The hand turns a pepper mill by this grip, which spins freely on a steel pin at the end of the crank. Taking the inner washer's outer face as zero, the pin is 3.5 mm in diameter up to 20.1 mm, where a 6 mm washer 0.5 mm thick is held by a rivet head that ends at 21.8 mm; the inner washer is 8 mm across. Fingers push with 8 N in normal use and 50 N at worst, hands may be damp or greasy, the rivet should not touch the palm, and 10,000 are required each year.

Fingers hold it while the pin turns inside it, so it should feel warm and run without lubrication. Maple does both: it is dense, turns cleanly and takes varnish against damp hands. One chucking from a dowel drills, shapes and parts it off.

The knob is 23.5 mm long, swelling to about 16 mm near the outer end, with a waist behind it for the fingertips. The end recess is 7 mm wide and 4 mm deep. It swallows the washer and leaves the rivet head 1.7 mm below the surface.

The bore is 3.8 mm, a loose 0.3 mm over the pin, because wood swells. The length between washers leaves 0.6 mm of end play, which takes up the tolerances on the knob's length, the recess and the pin; along the dowel's grain the wood swells by only a few hundredths of a millimetre. Average pressure on the bore is only 50 / (3.5 × 19.5) = 0.7 MPa at worst, so no metal sleeve is needed. At the waist, 3.3 mm of wood surrounds the bore.

The model, in CadQuery:

```python
"""Knob."""

import cadquery as cq

KNOB_L = 23.5
KNOB_FOOT_R = 5.5
KNOB_ARCS = [((6.9, 1.8), (6.2, 3.8)), ((5.2, 6.8), (6, 10)), ((8.2, 17.5), (6, KNOB_L))]
KNOB_BORE, KNOB_RECESS_D, KNOB_RECESS = 3.8, 7, 4


profile = cq.Workplane("XZ").lineTo(KNOB_FOOT_R, 0)
for middle, end in KNOB_ARCS:
    profile = profile.threePointArc(middle, end)

knob = (
    profile.lineTo(0, KNOB_L)
    .close()
    .revolve(360, (0, 0, 0), (0, 1, 0))
    .faces(">Z")
    .workplane(origin=(0, 0, KNOB_L))
    .cboreHole(KNOB_BORE, KNOB_RECESS_D, KNOB_RECESS)
)

result = knob
```
